One insulating column per pole guides the contact tube's foot and carries the fuse, at 12 kV in dusty, sometimes damp air. Datum: tube axis, front −y, z = 0 at the lower fuse clip.

- Hangs from a deck at z = 352 on M6 screws at x ±37, y ±18. A conductor 60 wide fills z = 348 to 352 between them. Its four M5 screw heads, on 9.2 mm washers, reach down to z = 341.8 at x ±20, y ±20.
- A shoe 43.4 square slides inside. The tube's end stops at z = 81 on a buffer stack 29 high, round a 12 mm stem: about 10 J in 7 mm (estimate), 1.4 kN mean.
- The tube's drive joint, 26 wide, sticks out behind, above z = 93. Its pin, with an 11 mm head, must come out sideways at y 30, z 101.
- Fuse clips: M8 at z = 0 and 325, on faces at y = −40.
- Earthing jaw: M6 from below at x ±16, y −19, z −48; 1.5 kN pull each.
- Brace: M5 across y 65.6, z 29.3, in a fork 34.4 wide.
- Trip linkage, 45.4 wide: 4 mm pin at y −33, z −35; M5 at y 8, z 17.

3,600 yearly.

Guide, insulator and bracket in one piece calls for a casting. Epoxy insulates, and 3,600 a year pay for steel moulds and pressure gelation. The mouldings leave room for cast-in threaded inserts at the clips and the jaw.

A long core needs draft, but the shoe needs a parallel way. So the bore widens upward by 0.3° a side, and eight straight lands, 3 wide and 44 apart, do the guiding with 0.3 of play. A slot 28 wide, open behind from z = 85, lets the drive joint travel.

The round boss behind the upper clip's insert ends flush with the bore's drafted wall, which leaves 3.3 mm of resin behind the insert. With the lower boss's 4.5 mm it would end at y = −22.5 and overhang the wider core below it by 1.0 mm, and the core couldn't be pulled.

The floor lies at z = 52, under the buffer stack, and is 24 thick, with a 15 deep socket for the stem. The blow goes up to two ears, 22 thick, with fillets and a haunch. At their root, 18 thick, 715 N x 9 mm / 2,808 mm³ = 2.3 MPa mean, which leaves room for the peak.

Nine ribs, 5 deep, lengthen the surface path between the clips. Below, two cheeks 46 apart hold the linkage, two 18 mm posts the jaw, and a 34 wide tongue enters the brace.

The part in CadQuery (millimetres):

```python
"""Column."""

import math
import cadquery as cq

SIDES = (-1, 1)
CAST_FILLET = 1


def polar(radius, angle, centre=(0, 0)):
    """(y, z) at a radius and an angle about a centre, counted from the front upward."""
    return centre[0] - radius * math.cos(math.radians(angle)), centre[1] + radius * math.sin(math.radians(angle))


def minus(a, b):
    return a[0] - b[0], a[1] - b[1]


MAIN, SHAFT_PITCH = (-64, 333), 105
EARTH = (MAIN[0], MAIN[1] - SHAFT_PITCH)
LEVER_SWING = 57
POLE_Y = -287
DECK_Z = 493
CLIP_Z = 127
FUSE_BODY = 292
FUSE_CAP = 33
CLIP_PITCH = FUSE_BODY + FUSE_CAP
INSERT_COVER, CLIP_FOOT = 4.5, (25, 6)  # the clip insert's foot: diameter, thickness
INSERTS = {6: (11, 10.5), 8: (14, 13), 10: (18, 26)}  # thread: diameter, length
DECK_T = 14
HOUSING_SCREW = 20
UPPER_BAR_WIDTH = 60
TUBE_Z = (-20, 361)
TUBE_PIN_Y = 30
LEVER_REACH = MAIN[0] - POLE_Y - TUBE_PIN_Y
LEVER_OPEN = -LEVER_SWING / 2
ROD_REACH = LEVER_REACH / math.cos(math.radians(LEVER_OPEN))
TUBE_PIN = polar(ROD_REACH, LEVER_OPEN, MAIN)
STEM_D = 12
STEM_SOCKET = 15
FLOOR_BUFFER, BUFFER_PLATE = 25, (12.5, 40, 4)  # plate: bore, outside, thickness
COLUMN_HALF, COLUMN_Y, COLUMN_WALL = 27, (-29, 28), 4.5
COLUMN_SLOT, COLUMN_SLOT_Z = 28, 85
WAY_HALF, WAY_DRAFT, LAND_OFFSET, LAND_WIDTH, COLUMN_TONGUE = 22, 0.3, 16, 3, 34
BAR_T, BAR_Y = 4, -44
FLOOR_Z, COLUMN_TOP = (28, math.floor(TUBE_PIN[1] + TUBE_Z[0] - CLIP_Z) - BUFFER_PLATE[2] - FLOOR_BUFFER), DECK_Z - DECK_T - BAR_T - CLIP_Z
COLUMN_RIB_Z, COLUMN_RIB_PITCH, COLUMN_RIB = (80, 180, 281), 11.3, 5
EAR, EAR_HALF, EAR_REACH, EAR_T, EAR_FILLET = (37, 18), 26, 43, 22, 3
HEAD_HALF, HEAD_LENGTH, HAUNCH_WIDTH = 28, 52, 20  # the column's thickened head and the haunch under each ear
EARS = [(s * EAR[0], t * EAR[1]) for s in SIDES for t in SIDES]
POST = (16, -19)
POST_D = 18
POST_INSERT = 26
CHEEK_X = (23, 29)
CHEEK = [(-47, -47, 2), (-47, 28, 14), (-36, 39, 14), (-13, 42, 40), (28, 52, 2), (28, 14, 2), (12, 8, 20), (-21, -16, 45), (-27, -47, 2)]
WINDOW_Z = (-56, -21)
FLAP_PIVOT = (-33, -35)
CRANK_PIVOT = (8, 17)
COLUMN = (POLE_Y, CLIP_Z)
STRUT_ANGLE = -23
STRUT_BOLT_R, STRUT_BOLT_ANGLE = 173, -1.5
STRUT_BOLT = polar(STRUT_BOLT_R, STRUT_ANGLE + STRUT_BOLT_ANGLE, EARTH)
JAW_BRACKET_T = 5
JAW_BRACKET_Z = 74
POST_Z = JAW_BRACKET_Z + JAW_BRACKET_T


def side(x=0):
    """Workplane for (y, z), facing +x."""
    return cq.Workplane("YZ", origin=(x, 0, 0))


def front(y=0):
    """Workplane for (x, z), facing -y."""
    return cq.Workplane("XZ", origin=(0, y, 0))


def level(z=0):
    return cq.Workplane("XY", origin=(0, 0, z))


def outline(points):
    """A polygon; a third number rounds that corner."""
    corners = [p[:2] for p in points]
    sketch = cq.Sketch().polygon(corners + corners[:1])
    for p in points:
        if len(p) > 2:
            sketch = sketch.reset().vertices(cq.selectors.NearestToPointSelector((p[0], p[1], 0))).fillet(p[2])
    return sketch.reset()


def oblong(across, up, radius):
    return outline([(across[0], up[0], radius), (across[1], up[0], radius), (across[1], up[1], radius), (across[0], up[1], radius)])


def both(half, middle=0):
    return middle - half, middle + half


def block(xs, ys, zs):
    return cq.Workplane("XY").box(*[abs(b - a) for a, b in (xs, ys, zs)]).translate(tuple(sum(span) / 2 for span in (xs, ys, zs)))


def bore(d, *centres):
    """Holes right through, along x."""
    return side(-600).pushPoints(list(centres)).circle(d / 2).extrude(1200)


def turned(profile):
    """A piece that is one revolved (radius, z) profile."""
    return front().placeSketch(outline(profile)).revolve(360, (0, 0, 0), (0, 1, 0))


def insert_profile(thread, length=None):
    """A cast-in insert below z = 0, waisted so that the resin holds it."""
    r, length = INSERTS[thread][0] / 2, length or INSERTS[thread][1]
    return [(0, 0), (0, -length), (r, -length, 1), (r, -0.7 * length), (r - 1, -0.6 * length), (r - 1, -0.4 * length), (r, -0.3 * length), (r, 0)]


def clip_insert_profile():
    """The column's wall is too thin for a long insert, so a wide foot anchors it against the pull of the fuse."""
    (d, length), (foot, thickness) = INSERTS[8], CLIP_FOOT
    return [(0, 0), (0, -length), (foot / 2, -length, 1), (foot / 2, thickness - length, 1), (d / 2, thickness - length, 1), (d / 2, 0)]


def column_way(play=0):
    """The square between the lands in the column, on which the guide shoe runs."""
    span = both(WAY_HALF - play)
    return oblong(span, span, 4 - play)


def column_ear():
    """Under the deck, the ears take the opening blow to four screws round the pole's axis through fillets and a haunch."""
    under, foot, root = COLUMN_TOP + BAR_T - EAR_T, COLUMN_TOP - HEAD_LENGTH, COLUMN_HALF - COLUMN_WALL
    flange = [(root, foot - 10), (HEAD_HALF, foot + 10, 20), (HEAD_HALF, under, EAR_FILLET), (EAR_REACH, under), (EAR_REACH, COLUMN_TOP + BAR_T),
              (UPPER_BAR_WIDTH / 2 + 0.5, COLUMN_TOP + BAR_T), (UPPER_BAR_WIDTH / 2 + 0.5, COLUMN_TOP, 0.5), (root, COLUMN_TOP)]
    haunch = [(COLUMN_HALF - 1, foot), (EAR_REACH - 1, under - 4, 10), (EAR_REACH - 1, under + 1), (COLUMN_HALF - 1, under + 1)]
    return (
        front(EAR_HALF).placeSketch(outline(flange)).extrude(2 * EAR_HALF)
        .union(front(HAUNCH_WIDTH / 2).placeSketch(outline(haunch)).extrude(HAUNCH_WIDTH))
    )


(near, far), posts = COLUMN_Y, [(x, POST[1]) for x in both(POST[0])]
pad, tongue = BAR_Y + BAR_T, minus(STRUT_BOLT, COLUMN)
back = pad + INSERTS[8][1] + INSERT_COVER

rib = (
    level(-1.75)
    .placeSketch(oblong(both(COLUMN_HALF + COLUMN_RIB), (near - COLUMN_RIB, far + COLUMN_RIB), 6 + COLUMN_RIB))
    .extrude(3.5)
    .faces("|Z").edges().fillet(1.5)
)

column = level(FLOOR_Z[0]).placeSketch(oblong(both(COLUMN_HALF), COLUMN_Y, 6)).extrude(COLUMN_TOP - FLOOR_Z[0])
for z in COLUMN_RIB_Z:
    for k in (-1, 0, 1):
        column = column.union(rib.translate((0, 0, z + k * COLUMN_RIB_PITCH)))
cheek_t = CHEEK_X[1] - CHEEK_X[0]
for s in SIDES:
    cheek = side(s * sum(CHEEK_X) / 2 - cheek_t / 2).placeSketch(outline(CHEEK)).extrude(cheek_t)
    column = column.union(cheek.faces("|X").edges().fillet(CAST_FILLET))
ear = column_ear()
column = column.union(ear).union(ear.mirror("YZ"))
column = column.union(level(POST_Z - CLIP_Z).pushPoints(posts).circle(POST_D / 2).extrude(CLIP_Z + FLOOR_Z[0] - POST_Z))
ledge = [(pad, WINDOW_Z[1] + 2), (back, WINDOW_Z[1] + 2), (back, 30), (near + 0.5, 30), (near, 25), (pad - 5.5, 25, 2), (pad - 5.5, 19, 2), (pad, 19)]
column = column.union(side(-CHEEK_X[0]).placeSketch(outline(ledge)).extrude(2 * CHEEK_X[0]))
for s in SIDES:  # webs from the posts to the ledge and the cheeks
    column = column.union(block((s * POST[0], s * CHEEK_X[0]), (back, POST[1]), (WINDOW_Z[1] + 2, FLOOR_Z[0])))
upper_pad = [(pad, CLIP_PITCH - 16), (near + 3, CLIP_PITCH - 24), (near + 3, COLUMN_TOP - 5), (pad, COLUMN_TOP - 5)]
column = column.union(side(-20).placeSketch(outline(upper_pad)).extrude(40))
mouths = [(0, z) for z in (0, CLIP_PITCH)]
column = column.union(front(pad).pushPoints(mouths).circle(CLIP_FOOT[0] / 2 + INSERT_COVER).extrude(pad - back))  # the bore then trims the upper boss, or the core couldn't be pulled

column = column.cut(level(FLOOR_Z[1]).placeSketch(column_way(-0.2)).extrude(COLUMN_TOP - FLOOR_Z[1], taper=-WAY_DRAFT))
for angle in (0, 90, 180, 270):  # the core has draft but for eight narrow lands
    for x in both(LAND_OFFSET):
        land = block(both(LAND_WIDTH / 2, x), (WAY_HALF, WAY_HALF + 3), (FLOOR_Z[1], COLUMN_TOP))
        column = column.union(land.rotate((0, 0, 0), (0, 0, 1), angle))
column = column.cut(block(both(COLUMN_SLOT / 2), (0, far + COLUMN_RIB), (COLUMN_SLOT_Z, COLUMN_TOP)))  # open behind for the drive joint
column = column.cut(level(COLUMN_TOP).rarray(2 * HOUSING_SCREW, 2 * HOUSING_SCREW, 2, 2).circle(5).extrude(-7))  # room for the conductor's screws
column = column.cut(bore(14, minus(TUBE_PIN, COLUMN)))  # the way to the tube's pin

root = (far - 1, tongue[1] + 3)
run = minus(tongue, root)
column = column.union(
    side(-COLUMN_TONGUE / 2)
    .pushPoints([((root[0] + tongue[0]) / 2, (root[1] + tongue[1]) / 2)])
    .slot2D(math.hypot(*run) + 18, 18, math.degrees(math.atan2(run[1], run[0])))
    .extrude(COLUMN_TONGUE)
    .faces("|X").edges().fillet(2)  # its round edges lead it into the brace
)
column = column.cut(level(COLUMN_TOP + BAR_T).pushPoints(EARS).circle(6.6 / 2).extrude(-EAR_T))
column = column.cut(level(FLOOR_Z[1]).circle((STEM_D + 0.2) / 2).extrude(-STEM_SOCKET))
column = column.cut(bore(5.3, tongue, CRANK_PIVOT))
column = column.cut(bore(4.2, FLAP_PIVOT))

clip_insert = turned(clip_insert_profile()).rotate((0, 0, 0), (1, 0, 0), 90)
for x, z in mouths:
    column = column.cut(clip_insert.translate((x, pad, z)))
post_insert = turned(insert_profile(6, POST_INSERT)).rotate((0, 0, 0), (1, 0, 0), 180)
for x, y in posts:
    column = column.cut(post_insert.translate((x, y, POST_Z - CLIP_Z)))

result = column
```
